Near the nose of a drone's fuselage, a thin formed skin has to be held to shape and tied to the frame inside it. One cross-piece does this.

Datum: hull centre line and the skin's parting plane, z up.

- Inside the skin the hull is 132.8 mm wide at z = 0. It reaches z = 65.6 and z = -72.0, in a rounded section.
- The frame is two upright plates with outer faces 85 apart, from z = -51 to 38. The piece slides on from the front; just behind its place the plates' top edge rises by 2.
- Strips 0.5 thick back the skin's side seams from z = -8 to 8.
- Cables up to 4.6 across pass outside each plate, at 49 to 52 from the centre and z = -10 to 6.
- A rotor close by lifts the frame with 48 N.
- Dry weather; 100 needed a year.

This is a flat ring with an exact outline, so I cut it by laser from 3 mm plywood. Plywood is light, bonds well and needs no tool.

The outline follows the skin's inner face with 0.1 mm left for glue. Even if the whole 48 N went through this one joint, some 400 mm of edge, 3 mm wide, would see about 0.04 MPa.

The opening is 85.3 x 89.3 mm, an easy slide over the two plates. It clears their lower front edge but not the 2 mm step behind, so the piece stops at its place without a jig.

Outside each plate a slot 52 high and 11 wide passes the cables. It leaves 3.8 mm of wood towards the opening and at least 4 mm towards the skin. Shallow notches at the sides seat the seam strips. Two more slots, 36 x 12 above and 34 x 12 below, save weight.

The model, in FreeCAD:

```python
"""Front bulkhead, drawn flat: x runs across the hull, y is the brief's z, and z points to the nose."""

import math
import FreeCAD as App
import Part
from FreeCAD import Vector

GLUE = 0.1
PLY = 3
SLOT_PLAY = 0.3
SIDES = (1, -1)
M3_CLEAR = 3.4
HULL = [(-372, 63, -68, 62, 0), (-320, 66, -71, 65, 0), (-200, 69, -76, 69, 0), (0, 70, -81, 74, 0), (200, 69, -80, 74, 0),
        (375, 62, -70, 70, 0), (480, 52, -54, 64, 0), (570, 41, -36, 54, 0), (660, 27, -16, 38, 6), (770, 10, 0, 19, 10)]
HULL_FULL, HULL_DRAFT, HULL_WALL = 2.2, 1.5, 0.9  # formed skins are drawn at their least wall
STRIP_T, STRIP_LAP = 0.5, 8  # a bonded strip lies behind each seam of hull, wing and panel, and laps each skin by so much
BULKHEADS = {"front": -280, "plug": -25, "rear": 269, "motor": 417}
BAY_W, FLOOR_Z, FRAME_TOP, FRAME_STEP = 79, -51, 38, 2  # the longerons' top rises by a step towards the middle at each bulkhead, which slides up to it
FRAME_RISE = 26
UPPER_SLOT = (36, 12)
LOWER_SLOT = (34, 12)
PLUG_W = 27
PLUG_H = 13
PLUG_Z = 52
PLUG_SCREW_X = 18.5
DUCT_X, DUCT_Z, DUCT = 52, -6, (52, 11)  # cable way outside each longeron


def blend(rows, u):
    """The row at u, on a smooth curve through the rows that never overshoots them."""
    rates = [[(q - p) / (b[0] - a[0]) for p, q in zip(a, b)] for a, b in zip(rows, rows[1:])]
    slopes = [rates[0], *([2 * p * q / (p + q) if p * q > 0 else 0 for p, q in zip(a, b)] for a, b in zip(rates, rates[1:])), rates[-1]]
    k = min(max(sum(r[0] <= u for r in rows) - 1, 0), len(rows) - 2)
    h = rows[k + 1][0] - rows[k][0]
    t = (u - rows[k][0]) / h
    return [(1 + 2 * t) * (1 - t) ** 2 * a + t * (1 - t) ** 2 * h * p + t * t * (3 - 2 * t) * b + t * t * (t - 1) * h * q
            for a, b, p, q in zip(rows[k], rows[k + 1], slopes[k], slopes[k + 1])][1:]


def steps(a, b, count):
    return [a + (b - a) * k / count for k in range(count + 1)]


def spline(points, start, end):
    """A smooth cubic through the points, one unit of parameter apart, with the given end derivatives."""
    last = len(points) - 1
    slopes = [start] + [Vector() for _ in range(last - 1)] + [end]
    for _ in range(40):  # settles the slopes at which the curvature is continuous
        for k in range(1, last):
            slopes[k] = ((points[k + 1] - points[k - 1]) * 3 - slopes[k - 1] - slopes[k + 1]) * 0.25
    poles = [points[0]]
    for k in range(last):
        poles += [points[k] + slopes[k] * (1 / 3), points[k + 1] - slopes[k + 1] * (1 / 3)]
    poles.append(points[-1])
    curve = Part.BSplineCurve()
    curve.buildFromPolesMultsKnots(poles, [4] + [2] * (last - 1) + [4], [float(k) for k in range(last + 1)], False, 3)
    return curve.toShape()


def arch_point(half, mid, high, full, draft, angle):
    c, s = math.cos(angle), abs(math.sin(angle))
    r = (abs(c) ** full + s ** full) ** (-1 / full)
    return Vector((half - math.tan(math.radians(draft)) * abs(high) * r * s) * r * c, mid + high * r * s, 0)


def arch(half, mid, high, full, draft=0):
    """The upper or lower half of a rounded section; full = 2 is an ellipse."""
    lean = math.tan(math.radians(draft)) * abs(high)
    points = [arch_point(half, mid, high, full, draft, a) for a in steps(0, math.pi, 12)]
    return spline(points, *[Vector(-lean, way * high, 0) * (math.pi / 12) for way in (1, -1)])


def hull_row(y, side, wall=0):
    half, belly, back, mid = blend(HULL, y)
    return half - wall, mid, (back if side > 0 else belly) - mid - side * wall, HULL_FULL, HULL_DRAFT


def hull_section(y, wall=0):
    return Part.Wire([arch(*hull_row(y, side, wall)) for side in SIDES])


def flank_x(y, z):
    """How far from the middle a seam strip can lie, z above and below the datum."""
    rows = [hull_row(y, side, HULL_WALL + GLUE) for side in SIDES]
    return min((half - math.tan(math.radians(draft)) * z) * (1 - (z / abs(high)) ** full) ** (1 / full) for half, _, high, full, draft in rows)


def frame_top(name):
    """Height of the longerons where a bulkhead stands."""
    return FRAME_TOP + FRAME_STEP * (name in ("plug", "rear"))


def window(x, y, width, height):
    """A cutter for a rectangular opening centred at x, y."""
    return Part.makeBox(width, height, PLY, Vector(x - width / 2, y - height / 2, 0))


def slot(x, y, length, width, angle=0):
    """A cutter for a round-ended slot centred at x, y."""
    r = width / 2
    a = length / 2 - r
    outline = Part.Wire([
        Part.LineSegment(Vector(-a, -r, 0), Vector(a, -r, 0)).toShape(),
        Part.Arc(Vector(a, -r, 0), Vector(a + r, 0, 0), Vector(a, r, 0)).toShape(),
        Part.LineSegment(Vector(a, r, 0), Vector(-a, r, 0)).toShape(),
        Part.Arc(Vector(-a, r, 0), Vector(-a - r, 0, 0), Vector(-a, -r, 0)).toShape(),
    ])
    cutter = Part.Face(outline).extrude(Vector(0, 0, PLY))
    cutter.Placement = App.Placement(Vector(x, y, 0), App.Rotation(Vector(0, 0, 1), angle))
    return cutter


name = "front"

y = min(BULKHEADS[name], BULKHEADS[name] + PLY, key=lambda at: blend(HULL, at)[0])
sill, top = FLOOR_Z + FRAME_RISE * (name == "motor"), frame_top(name)
bulkhead = Part.Face(hull_section(y, HULL_WALL + GLUE)).extrude(Vector(0, 0, PLY))

cutters = [window(0, (sill + top) / 2, BAY_W + 2 * PLY + SLOT_PLAY, top - sill + SLOT_PLAY)]
if name == "plug":
    cutters.append(window(0, PLUG_Z, PLUG_W + SLOT_PLAY, PLUG_H + SLOT_PLAY))
    cutters += [Part.makeCylinder(M3_CLEAR / 2, PLY, Vector(side * PLUG_SCREW_X, PLUG_Z, 0)) for side in SIDES]
else:
    cutters.append(slot(0, PLUG_Z, *UPPER_SLOT))
cutters.append(slot(0, sill - LOWER_SLOT[1], *LOWER_SLOT))
if name != "motor":
    cutters += [slot(side * DUCT_X, DUCT_Z, *DUCT, angle=90) for side in SIDES]
seat_x = flank_x(y, STRIP_LAP) - STRIP_T - GLUE / 2 + PLY / 2
cutters += [window(side * seat_x, 0, PLY, 2 * STRIP_LAP + SLOT_PLAY) for side in SIDES]  # seats of the seam strips

result = bulkhead.cut(cutters)
Part.show(result)
```
